- Wraps a turning spool of welding wire on a robot, to keep hands and spatter off it. The operator must see how much wire is left.
- Datum: the spool's axis, and the back face of the guard's disc.
- Disc: 330 across, 3 thick, with a step 323.8 across whose floor lies at 1.5.
- Spools: up to 300 across, lying between 14 and 117. They are changed from the open side, along the axis.
- Wire: leaves the rear of the spool upward, to a guide 124 behind the axis and 211 above it.
- Loads: knocks and hot spatter only; cleaning sprays are likely.
- Quantity: 1,000 a year.

To see the wire through a guard that gets knocked, I use clear smoked polycarbonate, 3 mm thick. It is a plain strip, 116.5 mm wide and about 733 long, cut with a router, since a laser chars the edges of polycarbonate this thick, and bent hot to an outside radius of 165 mm. Bent cold, its skin would keep 1.5 / 163.5 = 0.9% of strain, about 20 MPa, and cleaning sprays craze polycarbonate that stands under stress.

The inside radius of 162 leaves 12 mm round the largest spool and 0.1 mm round the disc's step for a line of glue. The edge reaches 118 from the datum, so even the widest spool is covered, and the open end lets it slide off.

The band spans 257 degrees. The gap lies at the upper rear, where the wire rises to its guide.

The band keeps hands off only where it stands. The open end, 324 mm across, and the gap, 254 mm across, both let a hand reach the turning spool. So the robot and its wire feeder must run behind a fence whose gate stops them both. I ask the welding cell's designer for this fence: 2 m high, open by 180 mm at most at its foot, and 3.1 m from the upright axis on which the robot turns. The torch reaches 1.96 m from that axis and the guard 0.4 m, so 1.14 m stays free before the torch and 2.7 m before the guard. An arm reaches about 0.6 m in over such a fence, and a leg about 1.1 m under it, so neither gets to the torch or the spool. The gate's switch must stop the robot's drives and also the feeder, which has its supply from the welding source, and hold both until the gate is shut and they are reset from outside. The fence and its gate are still lacking, and until they stand, neither robot nor feeder may run.

The model, in CadQuery:

```python
"""Guard band. The origin lies on the spool's axis; the disc's back face is at y = 188, and the open side looks toward +y.
x points forward and z up, square to the spool's bracket, which leans 20 degrees back on the robot."""

import math
import cadquery as cq


def polar(r, angle, at=(0, 0)):
    return at[0] + r * math.cos(math.radians(angle)), at[1] + r * math.sin(math.radians(angle))


SPOOL_PAD = ((-58, 74), (148, 170), (186, 278))
BRACKET_T = 6.35
BRACKET_Y = SPOOL_PAD[1][1]
HUB_FLANGE = (BRACKET_Y + BRACKET_T, 188)
GUARD_T, GUARD_R, GUARD_END, GUARD_ARC = 3, 165, 306, (-165, 92)
GUARD_REBATE = (2 * (GUARD_R - GUARD_T) - 0.2, HUB_FLANGE[1] + GUARD_T / 2)  # diameter and floor of the step that locates the band, with a glue line of 0.1

start, end = GUARD_ARC
inner, outer = [[polar(r, a) for a in (start, (start + end) / 2, end)] for r in (GUARD_R - GUARD_T, GUARD_R)]
band = (
    cq.Workplane("XZ", origin=(0, GUARD_END, 0))
    .moveTo(*inner[0])
    .threePointArc(inner[1], inner[2])
    .lineTo(*outer[2])
    .threePointArc(outer[1], outer[0])
    .close()
    .extrude(GUARD_END - GUARD_REBATE[1])
)

result = band
```
